- Locates one cassette on top of another in store; two per cassette, 6,000 a year.
- Datum: the top edge of an aluminium side plate, 12.5 mm thick. The pin stands in a reamed hole, 5 mm in diameter and 8 mm deep, in the middle of that edge.
- The cassette above comes down over it with a socket 5.8 mm wide and 7 mm deep. The edges of the plates carry the weight, so the pin must not reach the socket's floor.
- Once stacked, the upper cassette may shift by less than 2 mm.
- Operators lower cassettes by hand and often arrive slightly off line.
- The pin must stay in place for good, without glue. It meets water, alcohol wipes and detergent.

Stainless 303 turns cleanly and needs no coating that stacking would wear off. The whole pin is made in one chucking from bar and then passivated.

It is held by a press fit: 5.03 mm in a 5 mm hole, over 8 mm down to the hole's floor, which sets the height without a gauge. A 0.6 mm chamfer at the lower end starts it straight in the soft aluminium.

5.5 mm stands out, so 1.5 mm remains to the floor of the socket and the weight rests on the plates. In the 5.8 mm socket the pin has 0.77 mm of play, well inside the 2 mm allowed.

The top edge is rounded to 2 mm, leaving only a 1 mm flat. A cassette lowered a little off line slides over this nose into place and does not catch on a corner.

The part in OpenSCAD (millimetres):

```openscad
// Stacking pin.

$fn = 96;

pin = 5;
pin_out = 5.5;
pin_nose = 2;
pin_in = 8;  // pressed down to the floor of a reamed hole
pin_lead = 0.6;
press = 0.03;

radius = (pin + press) / 2;

module section() {
    steps = $fn / 4;
    nose = [for (i = [0 : steps])
        [radius - pin_nose + pin_nose * cos(90 * i / steps),
         pin_out - pin_nose + pin_nose * sin(90 * i / steps)]];
    polygon(concat(
        [[0, -pin_in], [radius - pin_lead, -pin_in], [radius, -pin_in + pin_lead]],
        nose,
        [[0, pin_out]]
    ));
}

rotate_extrude() section();
```
